A 17 kg soldering head, its weight acting about 65 mm ahead of its mounting face, hangs from this carriage, which runs along a horizontal beam, around the beam's front cover; 300 are made a year. From the carriage's middle, the beam's mid-height and its front edges, four rail blocks present faces 9 mm behind, at ±39 mm along and ±26.5 mm high, each with M3 threads on 20 mm along x 25 mm high, and a belt anchor offers a face 17 mm behind with M4 threads ±6 mm along, 4.2 mm below mid-height. The cover fills ±37 mm in height from the front edges to 10 mm ahead, but is hollow from behind, 7.5 mm deep within ±11.5 mm of mid-height, the beam's walls leave ±43 mm inside, the head seats 16 mm ahead on M5 threads ±16 mm along and ±53 mm high, with screws entering from behind, and a 500 mm stroke must fit between buffers 622 mm apart.

The carriage has to get from behind the cover to in front of it, so its natural section is a channel with walls passing above and below. That section is constant, and at 300 a year an extrusion die costs less than milling this 33 mm deep section from solid. Only the block seats and the head's seat are machined true.

The web is 8 mm thick and 120 mm long, which uses the stroke with 1 mm to spare at each end. Sixteen M3 screws hold the blocks, their heads sunk 3.5 mm. A central lug reaches 8 mm back to the belt anchor. The hexagon heads of the anchor's two M4 screws, 2.8 mm high, stand 1.8 mm into the cover's hollow.

The walls pass 0.8 mm clear of both cover and beam, which leaves 4.4 mm of metal. Outside the beam they thicken and end in 7 mm ears for the four M5 screws. They are cut to 48 mm long, so a key reaches the block screws. The head's weight stresses the thin wall to less than 20 MPa, low for 6063-T6.

The part in FreeCAD (millimetres):

```python
"""X carriage. x points down from the beam's mid-height, y runs along the beam from the carriage's middle, and z points forward, with the beam's front edges at z = 53."""

import math
import FreeCAD as App
import Part
from FreeCAD import Vector

UP = Vector(0, 0, 1)
DOWN = Vector(0, 0, -1)
RIGHT = Vector(1, 0, 0)
AFT = Vector(0, 1, 0)


def grid(w, l):
    return [(i * w / 2, j * l / 2) for i in (-1, 1) for j in (-1, 1)]


def pair(span, middle=0):
    return middle - span / 2, middle + span / 2


CLEAR = {3: 3.4, 4: 4.5, 5: 5.5, 6: 6.6}
COUNTERBORE = {3: 6.2, 4: 7.8, 5: 9.5}
BEAM_H, BEAM_WEB_Y, BEAM_WALL = 94, 53, 4
X_COVER_H = 74
CARRIAGE_L = 120
BELT_PITCH = 3
PULLEY_TEETH = 20
PULLEY_D = round(PULLEY_TEETH * BELT_PITCH / math.pi - 0.76, 2)  # HTD 3M
RAILS = {  # MGN rails: height, hole pitch, counterbore; their blocks: width, length, height, holes across and along, depth of thread
    9: dict(h=6.5, pitch=20, sink=3.5, block=(20, 29, 10), holes=(15, 10), tap=3),
    12: dict(h=8, pitch=25, sink=4.5, block=(27, 45, 13), holes=(20, 20), tap=3.5),
    15: dict(h=10, pitch=40, sink=4.5, block=(32, 42, 16), holes=(25, 20), tap=4),
}
X_AXIS = dict(rail=15, gauge=53, shelf=28, plate=8)
ANCHOR_W = 10
ANCHOR_TOP = 36
ANCHOR_X = PULLEY_D / 2 - ANCHOR_W / 2
ANCHOR_YS = pair(12)
HEAD_BACK = -16
CARRIAGE_EAR = 7
HEAD_SCREWS = grid(106, 32)  # from behind, over and under the beam: the head comes off whole


def outline(*corners):
    """A face through corners (x, y) or (x, y, radius)."""
    points, path = [Vector(c[0], c[1], 0) for c in corners], []
    for k, corner in enumerate(corners):
        p = points[k]
        a, b = (points[k - 1] - p).normalize(), (points[(k + 1) % len(points)] - p).normalize()
        half, r = a.getAngle(b) / 2, sum(corner[2:])
        path.append([p + a * (r / math.tan(half)), p + (a + b).normalize() * (r / math.sin(half) - r), p + b * (r / math.tan(half))] if r else [p])
    edges = []
    for this, following in zip(path, path[1:] + path[:1]):
        if len(this) == 3:
            edges.append(Part.Arc(*this).toShape())
        if (following[0] - this[-1]).Length > 1e-6:
            edges.append(Part.LineSegment(this[-1], following[0]).toShape())
    return Part.Face(Part.Wire(edges))


def symmetric(*half):
    """An outline from its right half."""
    return outline(*half, *[(-c[0], *c[1:]) for c in reversed(half) if c[0]])


def span(x0, x1, y0, y1, r=0):
    return outline((x0, y0, r), (x1, y0, r), (x1, y1, r), (x0, y1, r))


def holes(points, z, d, depth, way=DOWN):
    return [Part.makeCylinder(d / 2, depth, Vector(x, y, z), way) for x, y in points]


def windows(points, z, w, l, depth, r=0):
    return [span(*pair(w, x), *pair(l, y), r).translated(UP * z).extrude(DOWN * depth) for x, y in points]


def block_points(axis):
    return grid(axis["gauge"], CARRIAGE_L - RAILS[axis["rail"]]["block"][1])


def block_screw_points(axis):
    return [(x + u, y + v) for x, y in block_points(axis) for u, v in grid(*RAILS[axis["rail"]]["holes"])]


X_SEAT = X_AXIS["shelf"] + RAILS[15]["block"][2]
X_SINK = 3.5


def x_carriage_section():
    """A channel whose walls pass above and below the beam's cover, and end in ears for the head."""
    inner, outer, lip, face = X_COVER_H / 2 + 0.8, BEAM_H / 2 - BEAM_WALL - 0.8, BEAM_WEB_Y + 2, BEAM_WEB_Y - HEAD_BACK
    section = symmetric((9.5, ANCHOR_TOP), (9.5, X_SEAT), (outer, X_SEAT), (outer, lip, 1), (48, lip, 1), (48, face - CARRIAGE_EAR), (59, face - CARRIAGE_EAR, 1),
                        (59, face), (inner, face), (inner, X_SEAT + X_AXIS["plate"]))
    return section.rotated(Vector(0, 0, 0), RIGHT, 90)


X_BLOCK_SCREWS = block_screw_points(X_AXIS)


def make_x_carriage():
    top, face = X_SEAT + X_AXIS["plate"], BEAM_WEB_Y - HEAD_BACK
    part = x_carriage_section().translated(AFT * (-CARRIAGE_L / 2)).extrude(AFT * CARRIAGE_L)
    for y0, y1 in ((-CARRIAGE_L, -24), (24, CARRIAGE_L)):  # the walls end short of the blocks' screws
        part = part.cut(Part.makeBox(CARRIAGE_L, y1 - y0, face - top, Vector(-CARRIAGE_L / 2, y0, top)))
    part = part.cut(windows(grid(101, 108), top, 30, 60, X_SINK, 3.2))  # for the outer screws' heads
    part = part.cut(holes(X_BLOCK_SCREWS, top, CLEAR[3], X_AXIS["plate"]))
    part = part.cut(holes(X_BLOCK_SCREWS, top, COUNTERBORE[3], X_SINK))
    part = part.cut(holes([(ANCHOR_X, y) for y in ANCHOR_YS], top, CLEAR[4], 16))
    part = part.cut(holes(HEAD_SCREWS, face - CARRIAGE_EAR, CLEAR[5], CARRIAGE_EAR, UP))
    return part.removeSplitter()


result = make_x_carriage()
Part.show(result)
```
